Please design the plain standoff that carries one corner of a wafer oven's heated station. Four corners share the load; two have locating posts of another kind, so this one only has to carry and hold. That makes 800 a year.

Datum is the top of the aluminium support below. The station's 1.5 mm steel flange must sit 21 mm above it, parallel. Both have a 4.5 mm hole on the post's axis. Round its hole the support also has a recess 7 mm wide and up to 8 mm long, which the post must bridge. The support is 6 mm thick.

When the lid closes, up to 275 N presses on the station, weight included. The lid may land on one edge first, so allow all of it on one post. The flange gets warm from a plate at 200 °C, and the support should take as little of that heat as possible.

A round post 10 mm across bridges the recess and still bears on about 33 mm² at its foot. All 275 N on it gives 275/33 = 8 MPa there, so strength doesn't settle the material. Heat does: stainless 304 conducts about a tenth as well as aluminium, so far less of it reaches the support.

The post is cut from 10 mm bright bar, whose outside needs no turning. Both ends are faced to a length of 21 mm, which sets the station's height and keeps the flange parallel. Each end is tapped M4, 9 mm deep, for a screw through the neighbour's 4.5 mm hole. That leaves 3 mm of solid metal between the two holes. There is no pilot or shoulder, because the other two posts locate the station; the play round the screws lets this one follow. Both ends are alike, so it can't be fitted upside down.

CAD program (CadQuery, mm):

```python
"""Support post. z = 0 is its upper end, under the flange; z runs down to the support's top."""

import cadquery as cq

TOP = 67
SHEET = 1.5
RING_Z = (TOP, 112.5)
PAN_FLANGE = RING_Z[1] + SHEET
SUPPORT_Z = (135, 141)
SUPPORT_POST_D = 10

length = SUPPORT_Z[0] - PAN_FLANGE
post = cq.Workplane("XY").circle(SUPPORT_POST_D / 2).extrude(length)
holes = (
    cq.Workplane("XY").circle(4 / 2).extrude(9)  # M4
    .union(cq.Workplane("XY", origin=(0, 0, length)).circle(4 / 2).extrude(-9))
)

result = post.cut(holes)
```
